Between a toy's small motor and the rest of its gearbox, this part takes the speed down 4:1 from the motor and drives the next wheel 3:1, at 1,875 rpm in grease. It turns with a 2 mm steel pin, 12 mm long, whose ends run in the case; from the supporting rib upward, the motor's brass pinion (module 0.5, 8 teeth, no profile shift) spans −0.2 to 4.8 mm on one side, and an acetal wheel (30 teeth, shift −0.3) spans 2.7 to 4.7 mm on the other, both 10.05 mm away. The case's roof is at 7.9 mm, and the next wheel's 2 mm pin passes 10.05 mm from the axis; torque is 2 N mm running and 8 N mm with the motor stalled, and 200,000 are made a year.

The ratios fix the teeth: 32 against the motor's 8, and 10 against the next wheel's 30. Both sets are one piece, so no joint has to carry torque between them.

Nylon is quiet against the fast brass pinion and is unlike the acetal wheel it drives. Injection moulding forms all the teeth in one mould half, which keeps the two sets concentric.

The 32-tooth wheel is 17 mm across and 2 mm thick. It clears the next pin by 0.55 mm and the next wheel by 0.5 mm. Its teeth are unshifted, to suit the stock pinion. The small set has a shift of +0.3, which thickens tooth roots that ten teeth would otherwise undercut, and it matches the mate's −0.3. At stall its teeth carry 8/2.5 = 3.2 N over a 2 mm face, roughly 13 MPa at the root.

The 1.97 mm bore is pressed on the pin, so the two go into the case as one.

The model, in build123d:

```python
"""First gear, upright about z. The top of the supporting rib is at z = 24.6."""

import math
from build123d import *

SHAFT = 2
LIGHT_GRIP = 0.03
MODULE = 0.5
BACKLASH = 0.1
SHIFT = 0.3
FIRST_TEETH = 32
PINION_TEETH = 10
GEAR_ROOF = 32.5
GEAR_LEVELS, GEAR_FACE = (24.8, 27.3, 29.8), 2  # undersides of the first, second and output wheels
GEAR_TOP = GEAR_ROOF - 0.3


def slope(degrees):
    return math.tan(math.radians(degrees))


def polar(centre, radius, degrees):
    return centre[0] + radius * math.cos(math.radians(degrees)), centre[1] + radius * math.sin(math.radians(degrees))


def turned(*profile):
    """A body of revolution about z through (radius, z)."""
    with BuildPart() as body:
        with BuildSketch(Plane.XZ):
            Polygon(*profile, align=None)
        revolve(axis=Axis.Z)
    return body.part


def flank(teeth, shift):
    """(radius, half the tooth's angle) up an involute flank of 20 degrees, from the root to the tip."""
    pitch = MODULE * teeth / 2
    base, root, tip = pitch * math.cos(math.radians(20)), pitch - MODULE * (1.25 - shift), pitch + MODULE * (1 + shift)
    involute = lambda r: math.tan(angle := math.acos(min(base / r, 1))) - angle
    half = (MODULE * (math.pi / 2 + 2 * shift * slope(20)) - BACKLASH / 2) / (2 * pitch) + involute(pitch)
    return [(r, half - involute(r)) for r in (root + (tip - root) * k / 4 for k in range(5))]


def toothed(teeth, points, phase=0):
    """The outline of a wheel with that flank on each tooth; phase 0 puts a tooth on +x, 0.5 a gap."""
    at = lambda k, r, angle: Vector(*polar((0, 0), r, 360 * (k + phase) / teeth + math.degrees(angle)))
    edges = []
    for k in range(teeth):
        rising, falling = [at(k, r, -a) for r, a in points], [at(k, r, a) for r, a in points[::-1]]
        edges += [Edge.make_spline(rising), Edge.make_line(rising[-1], falling[0]), Edge.make_spline(falling), Edge.make_line(falling[-1], at(k + 1, points[0][0], -points[0][1]))]
    return Wire(edges)


def spur(teeth, shift, z0, z1):
    """Spur teeth about z. Pinions have a gap on the x axis and wheels a tooth, so that a row of them meshes."""
    return Solid.extrude(Face(toothed(teeth, flank(teeth, shift), 0.5 * (teeth <= PINION_TEETH))), (0, 0, z1 - z0)).translate((0, 0, z0))


def bore(d, z0, z1, lead=0.3, blind=False):
    """A hole along z with a lead-in at each mouth; a blind one ends at z1."""
    end = [(d / 2, z1)] if blind else [(d / 2, z1 - lead), (d / 2 + lead, z1)]
    return turned((0, z0), (d / 2 + lead, z0), (d / 2, z0 + lead), *end, (0, z1))


teeth = FIRST_TEETH
shift = 0
level = GEAR_LEVELS[0]

with BuildPart() as gear:
    add(spur(teeth, shift, level, level + GEAR_FACE))
    add(spur(PINION_TEETH, SHIFT, level + GEAR_FACE, GEAR_TOP))
    add(bore(SHAFT - LIGHT_GRIP, level, GEAR_TOP), mode=Mode.SUBTRACT)

result = gear.part
```
